A luggage robot's bay has a flat steel floor, on which a cabin case of up to 20 kg must neither slide nor rattle. With the datum at the robot's middle, x across and y to the rear, the bay's walls stand at x = ±162 and y = 190 mm and meet in 27 mm radii, while the floor's open front edge bows from y = -251 in the middle to -220 beside the walls. Six screw heads, 10.5 wide and 3.3 high, stand up at (±60, -118), (±140, 0) and (±75, 165), and a screwdriver must still reach down 10 mm holes at (±142, -192); we need 500 a year.

Rubber grips the case and damps it, so this is a sheet of EPDM, 4 mm thick, stuck to the floor. A steel-rule die cuts the outline and all eight holes in one stroke, which suits a shape with a bowed front.

The mat stays 1 mm off the walls, so it drops in without buckling, and its rear corners repeat their 27 mm radius. In front it ends 3 mm short of the floor's edge and follows the same bow, so no rubber hangs over.

All eight holes are 13 mm. That leaves 1.25 mm round each screw head and 1.5 mm round each screwdriver hole. The heads set the thickness: a 3 mm mat leaves them 0.3 mm above the rubber, so a case with a flat, hard bottom stands on bare steel, where it can slide and rattle. At 4 mm the rubber lies 0.7 mm above the heads, and that takes only 1 mm more of height from the bay.

CAD program (build123d, mm):

```python
"""Bay mat."""

import math
from functools import cache
from build123d import *

PLAN_POWER = 3.6  # base and body are superellipses in plan
WALL = 3  # thickness of the bay's walls
BODY_ROWS = [(234, 222, 267), (654, 212.5, 262), (1074, 196, 257)]  # height, half width, half depth
FRONT_LUG = (142, 192)
REAR_LUG = (70, 252)
DOOR_RIM = 13
PLATE_T = 4
FLOOR_Z = 258
FLOOR_TOP = FLOOR_Z + PLATE_T
BODY_POSTS = [(x * s, y) for x, y in ((60, -118), (140, 0), (75, 165)) for s in (-1, 1)]
UPRIGHT = 20
UPRIGHT_X = 175
LINER_BACK = 193
LINER_R = 30
LINER_X = UPRIGHT_X - UPRIGHT / 2


def sin(angle):
    return math.sin(math.radians(angle))


def cos(angle):
    return math.cos(math.radians(angle))


def tan(angle):
    return math.tan(math.radians(angle))


def polar(r, angle, about=(0, 0)):
    return about[0] + r * cos(angle), about[1] + r * sin(angle)


def oval_points(half_x, half_y, inset, power, angles):
    """Points of a superellipse, moved inward along its normals."""
    points = []
    for angle in angles:
        r = (abs(cos(angle)) ** power + abs(sin(angle)) ** power) ** (-1 / power)
        u, v = polar(r, angle)
        normal = Vector(math.copysign(abs(u) ** (power - 1), u) / half_x, math.copysign(abs(v) ** (power - 1), v) / half_y).normalized()
        points.append((half_x * u - inset * normal.X, half_y * v - inset * normal.Y))
    return points


def ring(z, half_x, half_y, inset=0, middle=0, power=PLAN_POWER, start=90):
    """A closed outline; it starts at the rear (90) or at the front (270)."""
    points = oval_points(half_x, half_y, inset, power, [start + 7.5 * k for k in range(48)])
    return Wire([Edge.make_spline([(x, middle + y, z) for x, y in points], periodic=True, parameters=list(range(49)))])


def rounded(points):
    """A face inside corners (u, v) or (u, v, radius)."""
    runs = []
    for before, corner, after in zip(points[-1:] + points[:-1], points, points[1:] + points[:1]):
        at = Vector(corner[:2])
        a, b = (Vector(before[:2]) - at).normalized(), (Vector(after[:2]) - at).normalized()
        half = a.get_angle(b) / 2
        r = corner[2] if len(corner) > 2 else 0
        runs.append([at + a * (r / tan(half)), at + (a + b).normalized() * (r / sin(half) - r), at + b * (r / tan(half))] if r else [at])
    edges = []
    for run, following in zip(runs, runs[1:] + runs[:1]):
        if len(run) == 3:
            edges.append(Edge.make_three_point_arc(*run))
        if (run[-1] - following[0]).length > 1e-6:
            edges.append(Edge.make_line(run[-1], following[0]))
    face = Face(Wire(edges))
    return face if face.normal_at().Z > 0 else -face


def oblong(x0, x1, y0, y1, r=0):
    return rounded([(x0, y0, r), (x1, y0, r), (x1, y1, r), (x0, y1, r)])


def keep(tool):
    add(tool, mode=Mode.INTERSECT)


def pierce(d, points):
    """Round holes in the sketch that is being drawn."""
    with Locations(*points):
        Circle(d / 2, mode=Mode.SUBTRACT)


def body_size(z):
    """Half width and half depth at a height: a parabola through the three rows."""
    weights = [math.prod((z - other[0]) / (row[0] - other[0]) for other in BODY_ROWS if other is not row) for row in BODY_ROWS]
    return tuple(sum(w * row[k] for w, row in zip(weights, BODY_ROWS)) for k in (1, 2))


def end_lugs(front):
    x, y = FRONT_LUG if front else REAR_LUG
    return [(s * x, -y) for s in (-1, 1)]


MAT_T, MAT_HOLE, MAT_HOLES = 4, 13, BODY_POSTS + end_lugs(True)  # thicker than the screw heads are high, 3.3


@cache
def make_bay_mat():
    inside = LINER_X - WALL - 1
    with BuildPart() as mat:
        with BuildSketch():
            add(oblong(-inside, inside, -320, LINER_BACK - WALL - 1, LINER_R - WALL))
            keep(Face(ring(0, *body_size(FLOOR_TOP), DOOR_RIM + 6)))
            pierce(MAT_HOLE, MAT_HOLES)
        extrude(amount=MAT_T)
    return mat.part


result = make_bay_mat()
```
